The front end of a battery tube on an underwater vehicle needs a closed nose that water flows round easily. Datum is the tube's end face. The tube, of aluminium 6061, is 100 mm outside; inside it has a 95 mm seal bore for 13 mm, then an M94 × 1.5 thread to 26 mm deep. The whole module slides nose first through 100.6 mm holes in the frame. A cup that holds the cells, 79 mm across, reaches 17 mm past the tube's end into the nose. Pressure is 3.1 MPa at depth and 4.6 MPa at proof, in sea water. We need 80 a year.

The frame's holes allow no more than the tube's own 100 mm, so the nose continues its outside flush and then rounds off over 44 mm. Aluminium 6061-T6, turned from bar and hard anodised, matches the tube, so there is no galvanic pair at the joint.

A 26 mm spigot screws in. One O-ring groove lies between the end face and the thread, so the thread stays dry.

The nose is hollowed to 84 mm and 37 mm deep. That clears the cup and saves weight. The rounded corner, 42 mm outside and 32 mm inside, carries pressure mostly as a shell. The wall is thinnest, about 4.8 mm, near 18 mm radius, where the front slopes at 14°: 3.1 × 18 / (4.8 × sin 14°) ≈ 48 MPa before bending, or 71 MPa at proof. The alloy yields at about 240 MPa.

The model, in build123d:

```python
"""Battery nose."""

import math
from build123d import *

LEAD_IN = 0.5
GROOVE_W = 3.4
GROOVE_DEPTH = 2
SEAL_PLAY = 0.1  # off the diameter of a spigot
BATTERY_D = 100
BATTERY_NOSE_L = 44
BATTERY_NOSE_HOLLOW = 37
BATTERY_SEAL_D, BATTERY_SEAL_L, BATTERY_GROOVE = 95, 13, 4
BATTERY_THREAD = 94
BATTERY_SPIGOT = 26
BATTERY_HOLLOW = 84


def outline(corners):
    """A face through corners (x, y), (x, y, radius) or (x, y, -chamfer)."""
    return Face(Wire(path(corners, closed=True)))


def path(corners, closed=False):
    """Lines and arcs through the corners."""
    points, ends = [Vector(*c[:2]) for c in corners], []
    for k, (corner, here) in enumerate(zip(corners, points)):
        if len(corner) < 3:
            ends.append((here, None, here))
            continue
        back, on = (points[k - 1] - here).normalized(), (points[(k + 1) % len(points)] - here).normalized()
        half, size = math.radians(back.get_angle(on)) / 2, corner[2]
        run = size / math.tan(half) if size > 0 else -size
        crown = here + (back + on).normalized() * (size / math.sin(half) - size) if size > 0 else None
        ends.append((here + back * run, crown, here + on * run))
    edges = []
    for k, (start, crown, end) in enumerate(ends):
        if crown is not None:
            edges.append(Edge.make_three_point_arc(start, crown, end))
        elif start != end:
            edges.append(Edge.make_line(start, end))
        if closed or k + 1 < len(ends):
            edges.append(Edge.make_line(end, ends[(k + 1) % len(ends)][0]))
    return edges


def grooves(diameter, levels):
    """Corners of O-ring grooves in a spigot, going up."""
    r = diameter / 2 - SEAL_PLAY / 2
    return [c for z in levels for c in ((r, z - GROOVE_W), (diameter / 2 - GROOVE_DEPTH, z - GROOVE_W), (diameter / 2 - GROOVE_DEPTH, z), (r, z))]


def turned(corners):
    """A body of revolution about z through corners (r, z)."""
    return Solid.revolve(Plane.XZ * outline(corners), 360, Axis.Z)


def battery_spigot():
    seal, relief = (BATTERY_SEAL_D - SEAL_PLAY) / 2, BATTERY_THREAD / 2 - 1.2
    return [(BATTERY_HOLLOW / 2, -BATTERY_SPIGOT, -LEAD_IN), (BATTERY_THREAD / 2, -BATTERY_SPIGOT, -1.2), (BATTERY_THREAD / 2, -BATTERY_SEAL_L - 2), (relief, -BATTERY_SEAL_L - 2), (relief, -BATTERY_SEAL_L + 2),
            (seal, -BATTERY_SEAL_L + 2), *grooves(BATTERY_SEAL_D, [-BATTERY_GROOVE]), (seal, 0)]


with BuildPart() as nose:
    add(turned([*battery_spigot(), (BATTERY_D / 2, 0), (BATTERY_D / 2, BATTERY_NOSE_L - 11, 42), (6, BATTERY_NOSE_L, 20), (0, BATTERY_NOSE_L), (0, BATTERY_NOSE_HOLLOW), (14, BATTERY_NOSE_HOLLOW), (BATTERY_HOLLOW / 2, BATTERY_NOSE_HOLLOW - 7, 32)]))

result = nose.part
```
